Background: a small bath of medium holds a swimming microrobot between two electrodes. The lid carries the electrodes and a circuit board, yet leaves the robot in reach. Datum: bath centre at the tank's rim, y to the back.

Requirements:
- The bath is 44 x 32 mm inside with 4.5 mm corners; the walls are 2.5 mm thick. M2.5 screws enter the tank at x = ±21.5, y = 18.
- Electrodes 3 mm thick and 10 mm wide pass down at x = ±18.5, y = 0.
- Their holders, on top of the board, reach from x = 15 to 26 on each side. Four M2 screws at x = ±23.5, y = ±4.5 go 5.3 mm into the lid and must not touch the rim.
- The board lies flat on top. Its pins, at y = 16.5 from x = -11 to 5.5, stick out 2.3 mm below it.
- Forceps need 25 x 20 mm from above; the camera looks in from the front.
- Wiped with 70% ethanol. 50 a year.

Forceps from above and a camera in front suggest a U: two arms for the electrodes, joined by a bridge at the back. The arms stand 29 mm apart, and 26.5 mm of the bath stays open in front of the bridge.

I mill it from polycarbonate plate and polish it, so that light passes. Stress relief before polishing helps to keep the threads from crazing under ethanol.

The 6 mm thickness comes from the M2 screws: they go in 5.3 mm and end 0.7 mm above the rim. A spigot 1.5 mm deep locates the lid in the bath with 0.25 mm of play, which guides the 2.9 mm screw holes over the tank's threads.

The electrode slots are 4 mm wide, which leaves 0.5 mm on each face; the holders alone position the electrodes. A relief 3 mm deep and 4 mm wide clears the board's pins by 0.7 mm and leaves at least 3 mm of lid below.

The part in CadQuery (millimetres):

```python
"""Lid. Its seat on the rim lies at z = 0."""

import cadquery as cq

BATH_L, BATH_W, BATH_R = 44, 32, 4.5  # inside
WALL = 2.5
TANK_L = BATH_L + 2 * WALL
BOSS_R = 3
BOSS_Y = 18
BOSS_X = TANK_L / 2 - BOSS_R
EDGE = 0.3  # chamfers and lead-ins
GAP = 34  # face to face
PLATE_T = 3
PLATE_W = 10
PLATE_X = (GAP + PLATE_T) / 2
LID_T, LID_X, LID_BACK, LID_R = 6, 27, 22, 5
SEAT_D, SEAT_PLAY = 1.5, 0.25  # the spigot that locates it in the bath
ARM_X, ARM_Y, ARM_R = 14.5, -9.5, 2.5  # inner side and front end of each arm
BRIDGE_Y, BRIDGE_R = 10.5, 4.5  # front of the bridge between the arms
PASS_W = PLATE_T + 1  # slots that the plates hang through
RELIEF_X, RELIEF_L, RELIEF_W, RELIEF_D = -3, 22, 4, 3  # under the board's pins
LID_SCREW_HOLE = 2.9
LID_SCREWS = [(side * BOSS_X, BOSS_Y) for side in (-1, 1)]
SCREW_D = 2
SCREW_X, SCREW_Y = 5, 4.5
SCREWS = [(sx * (PLATE_X + SCREW_X), sy * SCREW_Y) for sx in (-1, 1) for sy in (-1, 1)]
PARTS_Y = 16.5


def mirrored(right):
    """An outline's corners as (x, y, radius), from those of its right half."""
    return right + [(-x, y, radius) for x, y, radius in reversed(right)]


def rounded(corners, height):
    """A plate on z = 0 with its own radius at each corner."""
    plate = cq.Workplane("XY").polyline([corner[:2] for corner in corners]).close().extrude(height)
    for x, y, radius in corners:
        corner = cq.selectors.NearestToPointSelector((x, y, height / 2))
        plate = plate.edges("|Z").edges(corner).fillet(radius)
    return plate


def lid_corners():
    """Anticlockwise from the bridge's right end."""
    return mirrored([(ARM_X, BRIDGE_Y, BRIDGE_R), (ARM_X, ARM_Y, ARM_R),
                     (LID_X, ARM_Y, ARM_R), (LID_X, LID_BACK, LID_R)])


def spigot_corners():
    x, y = BATH_L / 2 - SEAT_PLAY, BATH_W / 2 - SEAT_PLAY
    return mirrored(lid_corners()[:2] + [(x, ARM_Y, ARM_R), (x, y, BATH_R - SEAT_PLAY)])


lid = rounded(lid_corners(), LID_T).union(rounded(spigot_corners(), -SEAT_D))
lid = lid.faces("<Z").edges().chamfer(EDGE)
lid = lid.faces(">Z").edges().chamfer(EDGE)

result = (
    lid.copyWorkplane(cq.Workplane("XY", origin=(0, 0, LID_T)))
    # slots for the two plates
    .pushPoints([(-PLATE_X, 0), (PLATE_X, 0)])
    .slot2D(PLATE_W + PASS_W, PASS_W, 90)
    .cutBlind(-(LID_T + SEAT_D))
    .pushPoints([(RELIEF_X, PARTS_Y)])
    .slot2D(RELIEF_L, RELIEF_W)
    .cutBlind(-RELIEF_D)
    .pushPoints(SCREWS)
    .hole(SCREW_D)
    .pushPoints(LID_SCREWS)
    .hole(LID_SCREW_HOLE)
)
```
